Chips lie on top of a linear module and must not be carried in under its moving table. Each end of the table gets a plate that pushes them away and holds a felt behind it.

Heights are from the body's top face:
1. Table end: 60 mm wide, from 1 to 19 mm high. M4 threads, 10 mm deep, lie at ±5 mm from the centre, height 12.5.
2. The table's two nut slots, 36 mm apart, must stay open at the end. Each has an 8.2 mm neck and a room 14.5 mm wide from height 8.5 to 14.8.
3. Cover band: 21 mm wide, its top 1.25 mm below the body's top, in a 21.5 mm recess.
4. Felt: 4 mm thick and 52.8 mm wide, up to height 6.9, to be held squeezed.
5. At the end of travel, with the end buffers squeezed flush, 6 mm remain between table and end block. The block's top lies at height 7.

The yearly need is 1,200.

Six millimetres of room limit the plate to 5.5 mm. Screw heads would pass 2 mm above the end block, but I countersink the two M4 screws flush all the same, so that no chips lodge around them. Its outline repeats the table's end with both nut slots. That shape is cheap in a mould and slow on a mill, so I mould it in PA6, which takes knocks from chips.

The lower edge runs 0.5 mm above the body at the back, and 0.6 mm at the front, because of the mould's draft. In the middle a lip, 20.5 mm wide, dips into the recess to just under 0.5 mm above the band (0.4 mm as drawn at the plate's back, plus the draft): close enough to sweep chips, without rubbing. The felt takes the dust.

Behind a 2 mm front, a pocket 3.5 mm deep and open below squeezes the 4 mm felt by 0.5 mm. The rest is cored, with small pin and blade cores at the roots of the inner lips and in the side posts. The thin walls are 1.3 to 1.6 mm, but 3.6 mm stay beside the felt and 3.75 mm between the middle core and the nut slots, and the slots' lips stay solid, 4.2 mm high. These thick spots cool last and may leave sink marks, which don't hinder the wiping. Solid bosses around the screws reach the table, so tightening doesn't bow the front.

The model, in CadQuery:

```python
"""Wiper plate. Heights (z) are from the body's base; its top face, from which the brief measures, lies at z = 60. The carriage is the table."""

import math
import cadquery as cq

FRAME = 60
CORNER_R = 1
CLEARANCE = {3: 3.4, 4: 4.5, 5: 5.5}
SLOT_8 = 8.2
LEDGE_Z = 57.5
CARRIAGE_Z = 79
CARRIAGE_BEVEL = 2
WIPER_T = 5.5
T_SLOT_SPAN, T_SLOT_LIP, T_SLOT_W, T_SLOT_DEPTH = 36, 4.2, 14.5, 10.5  # for T-nuts DIN 508 M6 x 8: foot 13 x 6, 10 high
T_SLOT_Z = CARRIAGE_Z - T_SLOT_DEPTH
WIPER_SCREWS = [(side * 5, 72.5) for side in (-1, 1)]
WIPER_LOW_Z, WIPER_LIP_W = 60.5, 20.5
WIPER_GAP = 0.4  # the lip sweeps chips off the band, and the felt behind it takes the dust
WIPER_WALL, WIPER_FRONT, WIPER_BOSS, WIPER_CORE_W = 1.6, 2, 7.4, 14
WIPER_PINS, WIPER_PIN_D = [(side * 9.3, 76.6) for side in (-1, 1)], 2  # core the roots of the inner lips
WIPER_BLADES, WIPER_BLADE_L = [(side * 27.6, 73.5) for side in (-1, 1)], 8  # core the posts
FELT_W, FELT_Z = FRAME - 2 * CARRIAGE_BEVEL - 2 * WIPER_WALL, T_SLOT_Z - WIPER_WALL
FLAT_HEAD = {4: (8, 2.3, 0.3, 2.5)}  # DIN 7991: diameter, height, rim and key
DRAFT, FLOOR_R = 1, 0.5  # moulded pieces
DRAFT_SLOPE = math.tan(math.radians(DRAFT))
MAGNET_T = 1
TAPE_T = 0.1
BAND_T = 0.15
BAND_Z = LEDGE_Z + MAGNET_T + TAPE_T
BAND_TOP_Z = BAND_Z + BAND_T
AHEAD = (1, 0, 0)


def t_slots():
    """The T-slots' room, drawn on the plate's front, where the draft makes it widest."""
    spread = 2 * WIPER_T * DRAFT_SLOPE
    foot_h = T_SLOT_DEPTH - T_SLOT_LIP
    sides = [side * T_SLOT_SPAN / 2 for side in (-1, 1)]
    front = cq.Plane(origin=(WIPER_T, 0, 0), xDir=(0, -1, 0), normal=(-1, 0, 0))
    return (
        cq.Workplane(front)
        .pushPoints([(y, T_SLOT_Z + foot_h / 2) for y in sides])
        .rect(T_SLOT_W + spread, foot_h + spread)
        .extrude(WIPER_T, taper=DRAFT)
        # the necks run out past the top
        .pushPoints([(y, CARRIAGE_Z) for y in sides])
        .rect(SLOT_8 + spread, T_SLOT_DEPTH)
        .extrude(WIPER_T, taper=DRAFT)
    )


def wiper_body():
    """The wiper plate's outside. Its back lies at x = 0, against the carriage."""
    lip_z = BAND_TOP_Z + WIPER_GAP
    side = FRAME / 2
    return (
        cq.Workplane("YZ")
        .moveTo(-side + CARRIAGE_BEVEL, WIPER_LOW_Z)
        .lineTo(side - CARRIAGE_BEVEL, WIPER_LOW_Z)
        .lineTo(side, WIPER_LOW_Z + CARRIAGE_BEVEL)
        .lineTo(side, CARRIAGE_Z - CORNER_R)
        .tangentArcPoint((side - CORNER_R, CARRIAGE_Z), relative=False)
        .lineTo(-side + CORNER_R, CARRIAGE_Z)
        .tangentArcPoint((-side, CARRIAGE_Z - CORNER_R), relative=False)
        .lineTo(-side, WIPER_LOW_Z + CARRIAGE_BEVEL)
        .close()
        .extrude(WIPER_T, taper=DRAFT)
        # the lip's upper half is inside the plate
        .moveTo(0, WIPER_LOW_Z)
        .rect(WIPER_LIP_W, 2 * (WIPER_LOW_Z - lip_z))
        .extrude(WIPER_T, taper=DRAFT)
        .cut(t_slots())
    )


def wiper_coring():
    """The room behind the plate's front; its wide part is open below, and holds the felt."""
    felt, core, top_z = FELT_W / 2, WIPER_CORE_W / 2, CARRIAGE_Z - WIPER_WALL
    points = [
        (-felt, LEDGE_Z),
        (felt, LEDGE_Z),
        (felt, FELT_Z),
        (core, FELT_Z),
        (core, top_z),
        (-core, top_z),
        (-core, FELT_Z),
        (-felt, FELT_Z),
    ]
    outline = cq.Wire.makePolygon([cq.Vector(0, y, z) for y, z in points], close=True)
    outline = outline.fillet(CORNER_R, outline.Vertices())
    return (
        cq.Workplane("YZ")
        .add(outline)
        .toPending()
        .pushPoints(WIPER_PINS)
        .circle(WIPER_PIN_D / 2)
        .pushPoints(WIPER_BLADES)
        .slot2D(WIPER_BLADE_L, WIPER_PIN_D, 90)
        .extrude(WIPER_T - WIPER_FRONT, taper=DRAFT)
        .faces(">X")
        .edges()
        .fillet(FLOOR_R)
    )


plate = wiper_body().cut(wiper_coring())
for y, z in WIPER_SCREWS:
    boss = cq.Solid.makeCone(
        WIPER_BOSS / 2,
        WIPER_BOSS / 2 + WIPER_T * DRAFT_SLOPE,
        WIPER_T,
        cq.Vector(0, y, z),
        cq.Vector(*AHEAD),
    )
    plate = plate.union(cq.Workplane(obj=boss))

head, _, rim, _ = FLAT_HEAD[4]
result = (
    plate.copyWorkplane(cq.Workplane("YZ", origin=(WIPER_T, 0, 0)))
    .pushPoints(WIPER_SCREWS)
    .hole(head, rim)
    .copyWorkplane(cq.Workplane("YZ", origin=(WIPER_T - rim, 0, 0)))
    .pushPoints(WIPER_SCREWS)
    .cskHole(CLEARANCE[4], head, 90)
)
```
